A floor-cleaning robot drives on two hub motors. Each needs a leg that carries it under the steel base plate. Datum: the axle's centre, on the face that the motor's shoulder seats on.

- The base plate's underside is 153.7 mm above the axle. The plate is 6.35 mm thick and may be slotted.
- The axle is 16 mm with two upright flats, 13 mm apart. An M16 nut holds it from inboard, and its cable leaves there.
- The tyre, 72 mm in radius, starts 5.2 mm outboard of the datum. Its middle is 36 mm outboard.
- A 25 mm steel box rail runs across under the plate, with its near face 41 mm from the axle, fore or aft.
- On the opposite side, 41 mm from the axle, a stop plate needs a flat face from 26 mm below the axle to 48 mm above.
- Loads: 730 N upright, 360 N sideways at the floor, 20 N m of motor torque.
- Wet floors and detergent. 3,000 a year.

The sideways load at the floor has the longest lever, so the leg is a channel: a web for the axle and two flanges that stiffen it. It is laser cut and bent from 4.76 mm S235, which welds to the plate, the rail and the stop.

The channel is 82 mm wide, so its flanges meet the rail on one side and the stop plate on the other. They deepen from 24 mm at the foot to 45 mm at the top, where the bending is greatest. There the section modulus is about 5,800 mm³, and (360 × 226 + 730 × 52) / 5,800 = 21 MPa. At the axle's hole, where the section is smaller, it is about 24 MPa for the channel as a whole. But the axle's moment enters through the flat web, which bends between the flanges. If the web bore it alone, the stress beside the hole would be (360 × 72 + 730 × 39) / ((82 − 13.25) × 4.76² / 6) = 210 MPa. That is the leg's highest stress, and still below the 235 MPa at which S235 yields.

The axle's hole is 16.3 mm with flats 13.25 mm apart, which keep the axle from turning. The web ends 26 mm below the axle, 46 mm above the floor.

A tenon on each flange, 20 mm long, enters a slot in the base plate and sets the leg's place before welding. Powder coating follows on the welded frame.

The part in CadQuery (millimetres):

```python
"""Wheel leg. A channel; its origin is the axle's centre on the web's inboard face, 4.76 inboard of the brief's datum, and +x points at the wheel."""

from math import sqrt
import cadquery as cq

FLOOR, PLATE = 6.35, 4.76  # stock gauges
WAIST_Z = 232
BASE_LOW = WAIST_Z - FLOOR
LEG_HALF, LEG_FOOT = 41, 26
TENON = 4
WHEEL_R = 72
AXLE_D = 16
AXLE_FLATS = 13

high, half = BASE_LOW - WHEEL_R, LEG_HALF

# The channel, with an inside bend radius of one thickness
inside = (
    cq.Workplane("XY")
    .box(50, 2 * (half - PLATE), high + LEG_FOOT, centered=(False, True, False))
    .translate((-50, 0, -LEG_FOOT))
    .edges("|Z and >X")
    .fillet(PLATE)
)
leg = (
    cq.Workplane("XZ")
    .polyline([(PLATE, -LEG_FOOT), (-24, -LEG_FOOT), (-45, high - 40), (-45, high), (PLATE, high)])
    .close()
    .extrude(half, both=True)
    .edges("|Z and >X")
    .fillet(2 * PLATE)
    .cut(inside)
)

# Tenons on top of the flanges
tenons = (
    cq.Workplane("XY", origin=(0, 0, high - TENON))
    .pushPoints([(-28, half - PLATE / 2), (-28, PLATE / 2 - half)])
    .rect(20, PLATE)
    .extrude(2 * TENON)
)
leg = leg.union(tenons)

# Axle hole with two flats
axle_r = AXLE_D / 2 + 0.15
flat = (AXLE_FLATS + 0.25) / 2
rise = sqrt(axle_r**2 - flat**2)
axle = (
    cq.Workplane("YZ")
    .moveTo(flat, -rise)
    .lineTo(flat, rise)
    .threePointArc((0, axle_r), (-flat, rise))
    .lineTo(-flat, -rise)
    .threePointArc((0, -axle_r), (flat, -rise))
    .close()
    .extrude(PLATE)
)

result = leg.cut(axle)
```
